- Job: a lifting eye at one end of a rail carriage, which also ties the end plate to the nearest cross beam. 12 a year.
- Datum: x from the cross beam's face, z from the floor.
- Cross beam: face at x 0, z 190 to 394. End plate: face at x 371.2, z 140 to 555.
- An axle of 82.5 passes through at x 184.2, z 284.5. The wheelset must drop out downward.
- A wheel cover joins the outer face, its top at z 555, from x 111 to 371. The wheel turns 18 beyond that face.
- A sliding plate sweeps x 0 to 100 above z 482, and its guide carriages x 0 to 9 above z 460. The column on it has a skirt at x 149 to 154, which passes over from z 570 up.
- Load: 3,300 kg on four eyes, of which two may carry everything, so 16 kN upward.
- Shackle pins are up to 55. The eye must be reachable above the cover.
- Dusty, hot hall.

One upright plate can do both jobs, so I cut it from 19 mm S235 by laser and weld it between beam and end plate.

The axle decides the lower half. A slot 110 wide, open at the bottom and round about the axle's centre, leaves nearly 14 all round and lets the wheelset fall away. A closed hole would trap it.

The sliding plate decides the upper edge. Up to x 110 the cheek stops at z 390; only beyond that does it rise to 555, level with the wheel cover. Between this step and the slot 74 of metal remains.

The eye stands on top, rounded to 140 about a 65 hole at z 620, so the hole is wholly above the cover. Beside the hole 75 x 19 carries 16 kN, about 11 MPa. The plate is sized for stiffness and welding more than for strength.

CAD program (CadQuery, mm):

```python
"""Lifting cheek, drawn lying flat: x is the brief's x, y is the brief's z, and the thickness runs along z."""

import cadquery as cq

T6 = 6.35
T19 = 19.05
CROSS_BEAM = (101.6, 203.2, T6)
RAIL_H = 108
RAIL_TOP = T19 + RAIL_H
GUIDE_X = (790, 1290)
WHEEL_D = 315
AXLE_X = (-1870, 1525)
AXLE_Z = RAIL_TOP + WHEEL_D / 2
CHEEK = [(0, 195), (371.2, 195), (371.2, 555), (110, 555), (110, 390), (0, 390)]
EYE_AT = (279, 620)
EYE_D = 140
EYE_HOLE = 65
AXLE_SLOT = 110

eye = (
    cq.Workplane("XY")
    .center(EYE_AT[0], EYE_AT[1] - EYE_D / 2)
    .slot2D(2 * EYE_D, EYE_D, 90)
    .extrude(T19)
)
axle_slot = (
    cq.Workplane("XY")
    .center(AXLE_X[1] - GUIDE_X[1] - CROSS_BEAM[0] / 2, AXLE_Z - AXLE_SLOT / 2)
    .slot2D(2 * AXLE_SLOT, AXLE_SLOT, 90)
    .extrude(T19)
)

cheek = (
    cq.Workplane("XY")
    .polyline(CHEEK)
    .close()
    .extrude(T19)
    .union(eye)
    .cut(axle_slot)
    .faces(">Z")
    .workplane(origin=(*EYE_AT, T19))
    .hole(EYE_HOLE)
)

result = cheek
```
